- Weight on the floor of a flooded hull. Each must weigh about 0.2 kg in sea water and be adjustable downward by a few grams during trimming.
- Datum: the hull's inner floor on the centreline.
- Two M4 screws come up through the floor, 36 mm apart along the hull, and reach up to 12 mm above it.
- Room: 66 mm along the hull; 70 mm across, between rows of drain slots. A 114.3 mm pipe runs lengthwise overhead, its axis 47 mm to starboard and 64 mm up.
- The floor is very slightly hollow.
- Always in sea water, beside plastic and stainless screws.
- 10 a year.

Stock flat bar of 38.1 x 12.7 mm is already the right section, so the piece is only sawn to 64 mm, drilled, tapped and tumbled. Stainless 316 stands the sea without a coating that sawing would break.

Its 30.6 cm³ weigh 245 g in air and 214 g in sea water. Each millimetre sawn off takes 3.4 g away, and there are 14 mm from each hole's centre to the end.

The low, wide section passes under the pipe: at the bar's starboard edge the pipe is 14 mm above the floor. It also keeps the weight low and leaves the drains open. Two M4 threads go right through, 36 mm apart, so the screws can't bottom and no water stays in a blind hole.

CAD program (FreeCAD, mm):

```python
"""Ballast bar."""

import FreeCAD as App
import Part
from FreeCAD import Vector

BALLAST = (38.1, 64, 12.7)
BALLAST_PITCH = 36


def disc(d, z0, z1, spots=((0, 0),)):
    return [Part.makeCylinder(d / 2, abs(z1 - z0), Vector(x, y, min(z0, z1))) for x, y in spots]


size = BALLAST
deep = BALLAST[2]

bar = Part.makeBox(*size, Vector(-size[0] / 2, -size[1] / 2, 0))
bar = bar.cut(disc(4, 0, deep, [(0, end * BALLAST_PITCH / 2) for end in (-1, 1)]))

result = bar
Part.show(result)
```
